A mower's dozer blade is held by a square tube between two arms. One actuator moves it, and its rod ends between a pair of these pieces on the tube.

Positions from the blade's pivot, along the arm and square to it:

- Tube: steel, 28.6 mm square, wall 2.1 mm, its middle 175 mm along and 8 mm below, its sides parallel to the arm.
- Actuator pin: M10 bolt, 140.8 mm along and 3.5 mm below.
- The rod is 22 mm in diameter and reaches 11 mm past the pin; its end has a 1 mm chamfer.
- Dozing pulls with 4,100 N, away from the tube and 26° above the arm's line. Pressing the blade down pushes with up to 7,000 N before the actuator cuts out. The pair shares both.
- The tube's thin wall must not be torn or dented.
- Soil and stones; 1,200 a year.

The thin tube decides the shape. A plate welded only to the tube's near face would pull on that face alone. I let the foot run round the corner instead: about 25 mm of weld on the near face and 24 mm underneath. The lower seam works along its length when the actuator pulls, and the load enters two walls.

The plate is 4.76 mm S235, laser-cut and flat. With half of 7,000 N, the pin's bearing pressure is 3,500 / (10 × 4.76) = 74 MPa. The hole is 10.3 mm, so the bolt enters freely.

The pin stands 20 mm from the tube, which leaves 5 mm to the corner of the rod's end as it turns. The nose has a 15 mm radius and keeps at least 8 mm of steel round the hole. From there the plate widens toward the tube, down past its lower corner.

The model, in build123d:

```python
"""Dozer lug. The origin is the blade's pivot, y runs forward and z up; the blade is raised, so the arm rises at 28 degrees from y."""

import math
from collections import namedtuple
from build123d import *

PLATE_T = 4.76
Ram = namedtuple("Ram", "rod pin motor tube eye")  # an actuator's frame: three diameters, and the widths of its tube and its rear eye
HEAVY_RAM = Ram(22, 10, 42, 36, 22)
DOZER_EYE = HEAVY_RAM.pin + 0.3
ARM_ANGLE = 28
TUBE = 28.575
TUBE_AT = (175, -8)
DOZER_PUSH = (126, 63)


def polar(radius, angle, about=(0, 0)):
    return about[0] + radius * math.cos(math.radians(angle)), about[1] + radius * math.sin(math.radians(angle))


def heading(a, b):
    return math.degrees(math.atan2(b[1] - a[1], b[0] - a[0]))


def turned_by(point, angle):
    return polar(math.hypot(*point), heading((0, 0), point) + angle)


def swerve(a, b, c):
    """How far a line turns to the left at b."""
    return (heading(b, c) - heading(a, b) + 180) % 360 - 180


def figure(points):
    """A flat face through corners (u, v) or (u, v, radius)."""
    edges, ends = [], []
    for a, p, c in zip(points[-1:] + points, points, points[1:] + points[:1]):
        radius, turn = p[2] if len(p) > 2 else 0, swerve(a, p, c)
        back = radius * math.tan(math.radians(abs(turn) / 2))
        ends.append((polar(back, heading(p, a), p), polar(back, heading(p, c), p)))
        if back > 1e-6:
            edges.append(Edge.make_tangent_arc(ends[-1][0], polar(1, heading(a, p)), ends[-1][1]))
    edges += [Edge.make_line(a[1], b[0]) for a, b in zip(ends, ends[1:] + ends[:1]) if math.dist(a[1], b[0]) > 1e-6]
    face = Face(Wire.combine(edges)[0])
    return face if face.normal_at().Z > 0 else -face


def holes(diameter, *places):
    with Locations(*places):
        Circle(diameter / 2, mode=Mode.SUBTRACT)


def cut_flat(sketch, thickness):
    """A plate that stands fore and aft, about x = 0."""
    with BuildPart() as plate:
        with BuildSketch(Plane.YZ):
            add(sketch.sketch)
        extrude(amount=thickness / 2, both=True)
    return plate.part


(u, v), h = TUBE_AT, TUBE / 2
pin = turned_by(DOZER_PUSH, -ARM_ANGLE)
with BuildSketch() as lug:
    add(figure([(u - h, v + 11), (pin[0] - 15, pin[1] + 20, 15), (pin[0] - 15, pin[1] - 12, 15), (u - h, v - h - 11, 20), (u + 10, v - h - 8, 5), (u + 10, v - h), (u - h, v - h)]), rotation=ARM_ANGLE)
    holes(DOZER_EYE, DOZER_PUSH)

result = cut_flat(lug, PLATE_T)
```
